This block carries the right-hand end of a twin-shaft slide and bolts it to a frame. Datum: the frame surface, midway between two 1/4 in frame screws 69.85 mm apart in Y. X points outward along the shafts.

- Two 19.03 mm shafts lie at Y ±19.05, axes 28.575 mm up, positioned to ±0.02 mm. They enter from inside and end at X +7.925. A 10 mm thick web joins them at axis height and ends level with them. A No. 8 web screw, along Y at X −5.075 and axis height, holds shafts and web together.
- A 1/4-20 thread in each shaft's underside, at X +2, takes a 7/8 in cap screw.
- The carriage stops against the block at X −9.525.
- On top, 50.8 mm up, sits a bracket 50.8 mm wide: two No. 10-32 screws 34 mm apart, reaching 9.6 mm down, and two 1/8 in dowels 16 mm apart, sunk 5.5 mm.
- The user lines the slide up on a foot edge at Y +44.45.
- Each shaft presses down with up to 3.6 kN or lifts with 2.6 kN.
- Dry, dusty workshops; light enough to carry.
- 300 a year.

Lightness and modest pressure point to aluminium: 3,600 N on a seat 17.45 mm deep and 14.8 mm wide, as the web's slot cuts into its inner side, less the screw's hole, is about 16 MPa. I mill the block from 6061-T6 flat bar, 19.05 mm thick, and anodise it.

Both seats are bored from the inner face to 19.08 mm, and stop at a 1.6 mm shoulder that sets the shafts' ends. Their centres sit 0.025 mm high, so a shaft drawn down on to the seat floor lies at 28.575 mm. The rail screws pull that way from below, with heads sunk in 7 mm counterbores clear of the frame. The slot between the seats is 15.9 mm high and leaves the web free.

The frame screws drop through from the top beside the bracket, with 2.8 mm of metal between their holes and the seats. Bracket threads run down into the seats, and the screws end about 3 mm short of the shafts. Only the lowest 8 mm of the rear side stands out to full width, as the edge to line up on.

The part in CadQuery (millimetres):

```python
"""End block."""

import math
import cadquery as cq

INCH = 25.4
LEAD_IN = 0.5  # on seats and bores
MOUTH = 0.3  # on tapped and reamed holes
NO10_D = 0.19 * INCH
NOMINAL_D = 3 / 4 * INCH
SHAFT_D = NOMINAL_D - 0.02  # class L ball bushing shaft
SHAFT_SPACING = 1.5 * INCH
SHAFT_Z = 9 / 8 * INCH
RAIL_RECESS = 1.6
BLOCK_T = 3 / 4 * INCH
BLOCK_W = 3.5 * INCH
BLOCK_H = 2 * INCH
BLOCK_CHAMFER = 1.6
LEDGE_W, LEDGE_H, LEDGE_SLOPE, LEDGE_R = 1.6, 8, 30, 6.5  # the reference edge at the foot of the rear side
SEAT_D = NOMINAL_D + 0.03  # F7
SEAT_Z = SHAFT_Z + (SEAT_D - SHAFT_D) / 2  # the shafts lie on the floors of their seats
SEAT_DEPTH = BLOCK_T - RAIL_RECESS
WINDOW_D = 17.8  # leaves a shoulder on which the shaft's end stops
NECK_H = 5 / 8 * INCH
MOUNT_SPACING = 2.75 * INCH
MOUNT_D, MOUNT_BORE_D = 7.1, 11  # for 1/4 in socket head screws, ASME B18.3
MOUNT_BORE_DEPTH = 7
RAIL_HOLE_D, RAIL_SCREW_OUT = 6.7, 2  # outward of the block's middle, clear of the web screw
FOOT_SCREW_SPACING = 34
DOWEL_D = INCH / 8
DOWEL_SPACING = 16
DOWEL_PRESS_D = DOWEL_D - 0.03
DOWEL_SUNK = 5.5
DOWEL_DRILL_D, DOWEL_DRILL_PAST = 3, 1


def across(spacing):
    """Two places side by side across the guide."""
    return [(0, -spacing / 2), (0, spacing / 2)]


SHAFT_CENTRES = [(-SHAFT_SPACING / 2, 0), (SHAFT_SPACING / 2, 0)]
RAIL_HOLES = [(RAIL_SCREW_OUT, y) for _, y in across(SHAFT_SPACING)]


def dog_bone(d, neck):
    """Two round windows on the shaft centres, joined by a slot for the web."""
    middle = (0, 0, SEAT_Z)
    slot = cq.Workplane("YZ", origin=middle).rect(SHAFT_SPACING, neck).extrude(BLOCK_T / 2, both=True)
    rounds = cq.Workplane("YZ", origin=middle).pushPoints(SHAFT_CENTRES).circle(d / 2).extrude(BLOCK_T / 2, both=True)
    return slot.union(rounds)


side, foot = BLOCK_W / 2 - LEDGE_W, BLOCK_W / 2
ledge_top = LEDGE_H + LEDGE_W / math.tan(math.radians(LEDGE_SLOPE))
outline = [(-foot, 0), (foot, 0), (foot, LEDGE_H), (side, ledge_top), (side, BLOCK_H), (-foot, BLOCK_H)]
seats = (
    cq.Workplane("YZ", origin=(-BLOCK_T / 2, 0, SEAT_Z))
    .pushPoints(SHAFT_CENTRES)
    .circle(SEAT_D / 2)
    .extrude(SEAT_DEPTH)
)
opening_edges = cq.selectors.BoxSelector((-BLOCK_T, -30, 10), (BLOCK_T, 30, 45))

block = (
    cq.Workplane("YZ")
    .polyline(outline)
    .close()
    .extrude(BLOCK_T / 2, both=True)
    .edges("|X")
    .edges(cq.selectors.NearestToPointSelector((0, side, ledge_top)))
    .fillet(LEDGE_R)
    .edges("|X and >Z")
    .chamfer(BLOCK_CHAMFER)
    .cut(dog_bone(WINDOW_D, NECK_H))
    .cut(seats)
)
block = block.faces("<X").edges(opening_edges).chamfer(LEAD_IN)
block = block.faces(">X").edges(opening_edges).chamfer(MOUTH)

block = (
    block.copyWorkplane(cq.Workplane("XY", origin=(0, 0, BLOCK_H)))
    .pushPoints(across(MOUNT_SPACING))
    .cboreHole(MOUNT_D, MOUNT_BORE_D, MOUNT_BORE_DEPTH)
    # bracket screws
    .pushPoints(across(FOOT_SCREW_SPACING))
    .cskHole(NO10_D, NO10_D + 2 * MOUTH, 90, BLOCK_H - SEAT_Z)
    # bracket dowels
    .pushPoints(across(DOWEL_SPACING))
    .cskHole(DOWEL_PRESS_D, DOWEL_D + 2 * MOUTH, 90, DOWEL_SUNK)
    .pushPoints(across(DOWEL_SPACING))
    .hole(DOWEL_DRILL_D, DOWEL_SUNK + DOWEL_DRILL_PAST)
    # rail screws from below
    .copyWorkplane(cq.Workplane(cq.Plane((0, 0, 0), (1, 0, 0), (0, 0, -1))))
    .pushPoints(RAIL_HOLES)
    .cboreHole(RAIL_HOLE_D, MOUNT_BORE_D, MOUNT_BORE_DEPTH, SEAT_Z)
)

result = block
```
